Guests will look at this hand closely, and some will shake it. It is the left hand of a life-size female robot, and its fingers have no drives. Heights run down from the wrist.

- The forearm ends in an oval of about 38 × 46 mm.
- A metal core, 3 mm thick, comes from the forearm in the middle of the wrist. It is 20 mm wide at the wrist and 36 mm wide from 40 to 58 mm down. It has three 9 mm holes: one at 26 mm and two at 46 mm.
- The hand must be soft to the touch and hide the core completely.
- A prop of 0.2 kg is tied to the palm, about 70 mm down.
- Natural adult size, relaxed pose, skin colour throughout.
- 100 a year.

Softness and skin colour in one piece point to silicone, poured round the metal core in a mould. The silicone fills the core's three holes and locks itself there, so a pull on the hand doesn't rest on adhesion alone.

The hand is 159 mm long. The palm is about 72 mm wide and 26 mm thick where the core is widest, which leaves about 5 mm of silicone over the plate on its thinner side. The prop's 2 N hangs 12 mm below the end of the core, on the thick palm and not on the fingers.

At the wrist the section is 34 × 44 mm, slightly inside the end of the forearm, so no lip stands out.

The fingers taper to round tips and bow about 17 mm toward the palm. That gives a relaxed pose. The fingers are solid silicone without bones, so they yield when someone grasps them.

Guests who look closely would miss nails, knuckles and creases on a smooth hand, so the mould's master has them all. Five nails, 9 to 11 mm wide, stand 0.4 mm proud on the backs of the fingertips, and the thumb's is turned toward the front. The knuckles rise by 0.5 to 0.8 mm. Creases about 0.5 mm deep cross the finger joints and the palm, and leave more than 5 mm of silicone over the core.

CAD program (build123d, mm):

```python
"""Left hand. z = 0 is the wrist and z points up, so heights down the hand are negative.
The palm faces -x; the front, -y, is the thumb's side."""

import math
from bisect import bisect
from functools import cache
from itertools import accumulate
from build123d import *

THICK = 3.04
TANG_SCREWS = (10, 24)
TANG = (20, 32)
HAND_BOW = ((-165, -12), (-125, 1), (-85, 7), (-45, 4), (0, 0), (10, 0))
PALM = ((-90, 5, -30, 0, 28, 2.6), (-87, 8, -35, 0, 33, 2.8), (-78, 11, -37, 0, 35, 2.8), (-58, 13, -37, 0, 35, 2.6), (-35, 15, -32, 0, 30, 2.3), (-14, 16, -24, 0, 23, 2), (0, 17, -22, 0, 22, 2))
# y and z of root and tip, radius at root and tip, degrees from the front to the nail, heights of the joints; the thumb is last
DIGITS = ((-24, -68, -33, -151, 8.6, 6.8, 90, -104, -128), (-8, -70, -10, -159, 8.4, 6.9, 90, -108, -134), (9, -70, 13, -152, 8.1, 6.6, 90, -104, -129),
          (22, -66, 34, -134, 7.6, 6, 90, -95, -114), (-13, -26, -57, -96, 12.5, 7.6, 50, -74))
NAIL_T, KNUCKLE_RISE, CREASE_DEPTH = 0.4, 0.8, 0.5
# creases of the palm: degrees round from the front, height
PALM_LINES = (((-138, -66), (-120, -70), (-100, -71), (-80, -73), (-68, -78)), ((-125, -46), (-110, -53), (-90, -59), (-65, -64), (-48, -66)),
              ((-52, -59), (-62, -51), (-72, -39), (-78, -26), (-80, -14)))
SIDES = (1, -1)


@cache
def row_at(rows, z):
    """The row of a table at height z, on curves that pass through its rows and never overshoot them."""
    k = min(max(bisect([r[0] for r in rows], z) - 1, 0), len(rows) - 2)

    def rate(i, c):
        i = min(max(i, 0), len(rows) - 2)
        return (rows[i + 1][c] - rows[i][c]) / (rows[i + 1][0] - rows[i][0])

    def slope(i, c):
        p, q = rate(i - 1, c), rate(i, c)
        return 2 * p * q / (p + q) if p * q > 0 else 0

    h = rows[k + 1][0] - rows[k][0]
    t = (z - rows[k][0]) / h
    return [(1 + 2 * t) * (1 - t) ** 2 * rows[k][c] + t * (1 - t) ** 2 * h * slope(k, c) + t * t * (3 - 2 * t) * rows[k + 1][c] + t * t * (t - 1) * h * slope(k + 1, c)
            for c in range(1, len(rows[0]))]


def oval(t, half, depth, n):
    """A point of a section at angle t from the front. n: 2 an ellipse, 4 nearly square."""
    s, c = math.sin(t), math.cos(t)
    r = (abs(s) ** n + abs(c) ** n) ** (-1 / n)
    return half * r * s, -depth * r * c


def relief(swells, x, z):
    """How far pairs of swells (x, z, width, height, rise) lift the front at x, z."""
    return sum(rise * math.exp(-((x - s * a) / w) ** 2 - ((z - b) / h) ** 2) for a, b, w, h, rise in swells for s in SIDES)


def figure(rows, swells=(), lean=0, shift=None):
    """The surface through rows (z, half width, front, widest line, back, n), as a function of angle and height.
    lean, unused here, widens each section toward its back; shift is a table of z and x that bends the whole."""
    def point(t, z):
        half, front, mid, back, n = row_at(rows, z)
        ahead = max(math.cos(t), 0)
        x, y = oval(t, half, mid - front if ahead else back - mid, n)
        return x * (1 + lean * y / half) + (row_at(shift, z)[0] if shift else 0), mid + y - relief(swells, x, z) * min(1, 2 * ahead), z
    return point


def levels(point, z0, z1, step):
    """Heights at even steps along the surface."""
    fine = [z0 + (z1 - z0) * k / 400 for k in range(401)]
    run = [0, *accumulate(max(math.dist(point(t, a), point(t, b)) for t in (0, math.pi / 2, math.pi)) for a, b in zip(fine, fine[1:]))]
    count = max(round(run[-1] / step), 4)
    marks = [(bisect(run, s := run[-1] * k / count) - 1, s) for k in range(1, count)]
    return [z0, *(fine[i] + (fine[1] - fine[0]) * (s - run[i]) / (run[i + 1] - run[i]) for i, s in marks), z1]


def lifted(point, t, z, out, level=False):
    """The point that lies out above the surface; with level, at the same height."""
    p = Vector(point(t, z))
    if not out:
        return p
    normal = (Vector(point(t + 0.004, z)) - Vector(point(t - 0.004, z))).cross(Vector(point(t, z + 0.05)) - Vector(point(t, z - 0.05))).normalized()
    return p + (Vector(normal.X, normal.Y, 0) / (1 - normal.Z ** 2) if level else normal) * out


def surface(point, heights, out, count, crowd):
    turns = [(u := math.tau * k / count - math.pi) - crowd * math.sin(u) for k in range(count)]
    grid = [[lifted(point, t, z, out, z in (heights[0], heights[-1])) for t in turns] for z in heights]
    face = Face.make_surface_from_array_of_points([row + row[:1] for row in grid], tol=0.05, min_deg=3, max_deg=3)
    return face, [Wire([e]) for e in face.edges().filter_by(lambda e: e.is_closed).sort_by(Axis.Z)]


def skin(point, heights, out=0, count=64, crowd=0):
    """The solid inside a surface, grown by out. crowd gathers the points of each section at the front."""
    face, rims = surface(point, heights, out, count, crowd)
    return Solid(Shell([face, *map(Face, rims)])).fix()


def both(half):
    """A symmetric outline from its half at +x."""
    return [*half, *((-x, z) for x, z in reversed(half) if x)]


def crease(point, line):
    """The cord that cuts a crease into a surface; it rises at both ends, where the crease runs out."""
    run = [lifted(point, math.radians(a), z, 1 - CREASE_DEPTH * (0.3 if k in (0, len(line) - 1) else 1)) for k, (a, z) in enumerate(line)]
    path = Edge.make_spline(run)
    return Solid.sweep(Face(Wire.make_circle(1, Plane(run[0], z_dir=path % 0))), path)


def digit(y0, z0, y1, z1, r0, r1, back, *joints):
    """A finger or thumb, tapering from its root to a round tip, with its nail, knuckles and creases."""
    slant = math.hypot(y1 - y0, z1 - z0) / (z0 - z1)
    back = math.radians(back)

    def point(t, z):
        f = (z0 - z) / (z0 - z1)
        tip = max(1 - (z - z1) / (1.3 * r1), 0)
        r = (r0 + (r1 - r0) * f) * math.sqrt(1 - min(tip, 0.99) ** 2) * (1 - 0.45 * math.exp(-(8 * f) ** 2))
        side = math.cos(t - back)  # 1 on the back, -1 on the pad
        foot = z - r * math.cos(t) * (y1 - y0) / (z1 - z0) / slant  # square across on the axis, so that creases don't slant
        r += sum(KNUCKLE_RISE * max(side, 0) ** 2 * math.exp(-((foot - j) / 5) ** 2) - CREASE_DEPTH * side ** 2 * math.exp(-((foot - j) / 1.2) ** 2) for j in joints)
        return row_at(HAND_BOW, z)[0] + r * math.sin(t), y0 + (y1 - y0) * f - r * slant * math.cos(t), z

    middle = z1 + 1.3 * r1 * slant
    seat = Vector(point(back, middle))
    out = lifted(point, back, middle, 1) - seat
    across = out.cross(Vector(point(back, middle + 1)) - seat)
    with BuildPart() as finger:
        with BuildSketch(Plane(seat, x_dir=across, z_dir=out)):
            RectangleRounded(1.5 * r1, 1.6 * r1, r1 / 2)  # nail
        extrude(amount=0.8 * r1, both=True)
        add(skin(point, levels(point, z1 + 1.5, 2 * middle - z1, 1), NAIL_T, 48), mode=Mode.INTERSECT)
        add(skin(point, levels(point, z1 + 0.2, z0, 0.6), count=48))
    return finger.part


def make_hand_core():
    """The plate in the palm, with the tang that goes into the wrist."""
    with BuildPart() as core:
        with BuildSketch(Plane.YZ):
            Polygon(*both([(TANG[0] / 2, TANG[1]), (TANG[0] / 2, -14), (18, -40), (18, -58)]), align=None)
            fillet(vertices(), 3)
            with Locations(*[(y, -46) for y in (-9, 9)], (0, -26)):
                Circle(4.5, mode=Mode.SUBTRACT)
            with Locations(*[(0, z) for z in TANG_SCREWS]):
                Circle(3 / 2, mode=Mode.SUBTRACT)
        extrude(amount=THICK / 2, both=True)
    return core.part


@cache
def hand_form():
    smooth = figure(PALM, shift=HAND_BOW)

    def palm(t, z):
        """The palm, with a knuckle on its back at the root of each finger."""
        x, y, _ = smooth(t, z)
        swell = sum(math.exp(-((y - row[0]) / 6) ** 2 - ((z - row[1]) / 8) ** 2) for row in DIGITS[:-1])
        return x + KNUCKLE_RISE * max(math.sin(t), 0) ** 2 * swell, y, z

    with BuildPart() as hand:
        add(skin(palm, levels(palm, PALM[0][0], -0.3, 2.5), count=72))
        add([crease(palm, line) for line in PALM_LINES], mode=Mode.SUBTRACT)
        for row in DIGITS:
            add(digit(*row))
    return hand.part


@cache
def make_left_hand():
    with BuildPart() as hand:
        add(hand_form())
        add(make_hand_core(), mode=Mode.SUBTRACT)
    return hand.part


result = make_left_hand()
```
